- Stops water that runs down a drone's hollow arm from entering the body.
- The arm's tube has a 32.6 mm bore; its open end is 70 mm from the body's centre.
- A 3.3 mm hole in the tube's underside, 394 mm from that end, drains it.
- A screw's tip stands into the bore from above. Its near side is 6.5 mm inside the tube's end.
- Three leads pass through: two of 4.5 mm side by side, and one of 2 mm on top of them.
- The leads are already in place, and end in plugs of 10.5 x 21.5 mm.
- It goes in and out by fingers, from the middle of the body, each time a motor is changed. Other plugs stand out to 47.5 mm from the centre.
- No sealant.
- 3,000 a year, six to a drone.

Closed-cell foam seals against the tube by its squeeze and needs no sealant. A disc with a hole and a slit can be cut from 10 mm sheet in one stroke of a steel-rule die.

The disc is 35 mm across, 2.4 mm over the bore. Foam this thick can leave the die 0.8 mm small, and it takes a set. A 33.5 mm disc, 0.9 mm over the bore, could be left with 0.1 mm, too little to hold and seal by its own squeeze; this one keeps at least 1.6 mm before it sets. It goes 6 mm into the tube, just short of the screw's tip, and the other 4 mm stands proud for the fingers.

The plugs can't pass a hole made for the leads, so a slit runs from the hole to the rim and the bung is put on sideways. It is a plain cut by a single rule, which opens for the leads just as well as a slit 1 mm wide; so thin a strip of 10 mm foam would jam between the die's two rules. The program draws the cut 0.1 mm wide, only so that the solid shows it. The tube takes 2.4 × π = 7.5 mm off the 35 mm disc's circumference, which presses the slit shut.

The hole is 9 mm wide and lies 3.5 mm above the middle, with the slit going upward from it. Below the hole about 15 mm of whole foam stands as a dam. The leads fill only 35 of the hole's 64 mm², so gaps stay open round them: it is the dam that stops the water, and the tube's drain that lets it out.

CAD program (CadQuery, mm):

```python
"""Tube bung. In the drone y points up; z = 0 is the face toward the body's centre, and z runs into the tube."""

import cadquery as cq

BUNG = (35, 10)  # 2.4 over the tube's bore
BUNG_HOLE = (9, 3.5)
BUNG_SLIT = 0.1  # a plain cut by one rule, given a width only to show it; it opens to go over the leads, and the tube squeezes it shut

slit = (
    cq.Workplane("XY", origin=(0, BUNG_HOLE[1], 0))
    .box(BUNG_SLIT, BUNG[0], BUNG[1], centered=(True, False, False))
)

bung = (
    cq.Workplane("XY")
    .circle(BUNG[0] / 2)
    .moveTo(0, BUNG_HOLE[1])
    .circle(BUNG_HOLE[0] / 2)
    .extrude(BUNG[1])
    .cut(slit)
)

result = bung
```
